We need the floor plate of a vertical pump that stands in a pipe run. The floor is z = 0, the pump's axis is the centre, and x runs along the pipe with the outlet at −x.

- Four M20 floor anchors: 274 mm apart along x, 424 mm along y.
- The pump stands on four round legs, 40 mm thick, on a 176 mm square. Their ends are at z = 93.
- Four M20 staybolts on a 270 mm square screw in from above and reach down to z = 40.

Water at 25 bar lifts the pump's head with 179 kN. Each staybolt therefore pulls up with 45 kN, and each leg presses down about as hard.

Stay within x = ±200. The pipe flanges' backs are at x = ±211, and their lowest bolts need spanner room behind them. Along y = 0, the pump's underside comes down to z = 99 at x = ±120, and lower beyond.

The plate stays dry. It should show the flow direction. 1,500 a year.

Each staybolt pulls up 66 mm outside the leg that presses down, which puts 45 kN × 0.066 m = 3.0 kN m into every corner. A boss 46 mm wide, rising to z = 80, therefore joins each thread to its leg's socket. The bolt has 40 mm of thread, two diameters.

The plate stays dry, so it needn't be stainless. I sand cast it in ductile iron and paint it.

The sockets are 42 mm wide and 7 mm deep, and keep the legs in place. Two wings reach out to the anchors. They slope down outward and are hollowed from below to a 14 mm wall, which saves iron where the load is small.

The plate is 328 mm long, but only 240 mm between the wings. That leaves 91 mm behind each pipe flange instead of 47 mm. Four feet, 16 mm high, carry it, so only these are milled underneath. A raised arrow on each wing points to the outlet.

The part in CadQuery (millimetres):

```python
"""Base plate."""

import math
import cadquery as cq

DRAFT = 2
BLEND = 3
PLATE_X, PLATE_Y, PLATE_CORNER, PLATE_UNDER, PLATE_FOOT = 328, 478, 27, 16, (62, 54)
PLATE_WAIST, PLATE_WAIST_R = [(120, 72), (PLATE_X / 2, 116)], 20
WING_TOP, WING_CROWN, WING_FALL, WING_WALL, WING_POCKET = 82, 13, 9.5, 14, (170, 150, 14)
CURB, CURB_TOP, PLATE_OPENING = 212, 86, 128
ARROW, ARROW_Y, ARROW_H = [(-8, 13), (-8, 5), (28, 5)], 170, 2  # one side, from the barb to the tail
ANCHOR_X, ANCHOR_Y, ANCHOR_D, ANCHOR_BOSS_D, ANCHOR_TOP = 274, 424, 22.6, 46, 45
LEG_SPAN = 176
LEG_Z = 93
LEG_SEAT_D = 42
SOCKET_D = 60
SOCKET_TOP = 100
STAY_SPAN, STAY_BOSS_D, STAY_BOSS_TOP, STAY_DEPTH = 270, 46, 80, 45
STAY_TAP, STAY_PITCH = 20, 2.5
STAY_R = STAY_SPAN / math.sqrt(2)


def level(z):
    return cq.Workplane("XY", origin=(0, 0, z))


def rounded_rect(x, y, r):
    return cq.Sketch().rect(x, y).vertices().fillet(r)


def round_bosses(spots, d, height):
    """Drafted round bosses on the points of a workplane."""
    cone = cq.Solid.makeCone(d / 2, d / 2 - height * math.tan(math.radians(DRAFT)), height)
    return spots.eachpoint(lambda spot: cone.moved(spot), True)


def hollow_edges(body):
    """The sharp inside corners of a solid."""
    solid = body.solids().val()
    seen, hollow = {}, []
    for face in body.faces().vals():
        for edge in face.Edges():
            spot = edge.positionAt(0.5)
            normal = face.normalAt(spot)
            other = seen.setdefault(edge.hashCode(), normal)
            if normal.cross(other).Length > 0.2 and solid.isInside(spot + (normal - other) * 0.1):
                hollow.append(edge)
    return hollow


def wing(drop=0):
    """All that lies this far under the crowned top of the plate's +y half."""
    reach, top, fall = PLATE_X / 2 + 1, WING_TOP - drop, math.radians(WING_FALL)
    profile = (
        cq.Workplane("XZ")
        .moveTo(-reach, top - WING_CROWN)
        .threePointArc((0, top), (reach, top - WING_CROWN))
        .lineTo(reach, 0)
        .lineTo(-reach, 0)
        .close()
    )
    along = cq.Vector(0, PLATE_Y * math.cos(fall), -PLATE_Y * math.sin(fall))
    return cq.Workplane(obj=cq.Solid.extrudeLinear(profile.val(), [], along))


def wing_pocket():
    return (
        cq.Workplane("XY", origin=(0, CURB / 2 + 10 + WING_POCKET[1] / 2, 0))
        .placeSketch(rounded_rect(*WING_POCKET))
        .extrude(WING_TOP, taper=DRAFT)
        .intersect(wing(WING_WALL))
        .faces(">Z")
        .edges()
        .fillet(BLEND)
    )


def flow_arrows():
    """One stands on each wing, and points to the outlet."""
    return (
        cq.Workplane("XY", origin=(0, ARROW_Y, ANCHOR_TOP))
        .polyline([(-ARROW[-1][0], 0), *[(x, -y) for x, y in ARROW], *ARROW[::-1]])
        .close()
        .extrude(WING_WALL + 5, taper=DRAFT)
        .intersect(wing(-ARROW_H))
        .mirror("XZ", union=True)
    )


def plate_outline():
    side = [*PLATE_WAIST, (PLATE_X / 2, PLATE_Y / 2)]
    right = [*[(x, -y) for x, y in side[::-1]], *side]
    points = [*right, *[(-x, y) for x, y in right[::-1]]]
    return (
        cq.Sketch()
        .polygon([*points, points[0]])
        .vertices("not (<Y or >Y)")
        .fillet(PLATE_WAIST_R)
        .reset()
        .vertices("<Y or >Y")
        .fillet(PLATE_CORNER)
    )


def base_plate_casting():
    leg_r, floor = LEG_SPAN / math.sqrt(2), level(PLATE_UNDER)
    curb = floor.placeSketch(rounded_rect(CURB, CURB, 20)).extrude(CURB_TOP - PLATE_UNDER, taper=DRAFT)
    stays = (
        level(PLATE_UNDER)
        .polarArray((STAY_R + leg_r) / 2, 45, 360, 4)
        .slot2D(STAY_R - leg_r + STAY_BOSS_D, STAY_BOSS_D)
        .extrude(STAY_BOSS_TOP - PLATE_UNDER, taper=DRAFT)
    )
    sockets = round_bosses(level(PLATE_UNDER).polarArray(-leg_r, 45, 360, 4), SOCKET_D, SOCKET_TOP - PLATE_UNDER)
    anchors = round_bosses(level(PLATE_UNDER).rarray(ANCHOR_X, ANCHOR_Y, 2, 2), ANCHOR_BOSS_D, ANCHOR_TOP - PLATE_UNDER)
    opening = (
        level(SOCKET_TOP)
        .workplane(invert=True)
        .placeSketch(rounded_rect(PLATE_OPENING, PLATE_OPENING, 24))
        .extrude(SOCKET_TOP, taper=DRAFT)
    )
    feet = (
        level(PLATE_UNDER)
        .workplane(invert=True)
        .rarray(PLATE_X - PLATE_FOOT[0], PLATE_Y - PLATE_FOOT[1], 2, 2)
        .slot2D(*PLATE_FOOT)
        .extrude(PLATE_UNDER, taper=DRAFT)
    )

    body = (
        wing()
        .union(wing().rotate((0, 0, 0), (0, 0, 1), 180))
        .intersect(level(PLATE_UNDER).placeSketch(plate_outline()).extrude(WING_TOP, taper=DRAFT))
        .union(curb)
        .union(stays)
        .union(sockets)
        .union(anchors)
    )
    body = body.newObject(hollow_edges(body)).fillet(BLEND)
    return body.union(flow_arrows()).cut(opening).union(feet)


pocket = wing_pocket()
leg_seats = level(LEG_Z).rarray(LEG_SPAN, LEG_SPAN, 2, 2).circle(LEG_SEAT_D / 2).extrude(SOCKET_TOP)

result = (
    base_plate_casting()
    .cut(pocket)
    .cut(pocket.rotate((0, 0, 0), (0, 0, 1), 180))
    .cut(leg_seats)
    .copyWorkplane(level(STAY_BOSS_TOP))
    .rarray(STAY_SPAN, STAY_SPAN, 2, 2)
    .cboreHole(STAY_TAP - STAY_PITCH, STAY_TAP, STAY_DEPTH)
    .copyWorkplane(level(ANCHOR_TOP))
    .rarray(ANCHOR_X, ANCHOR_Y, 2, 2)
    .hole(ANCHOR_D)
)
```
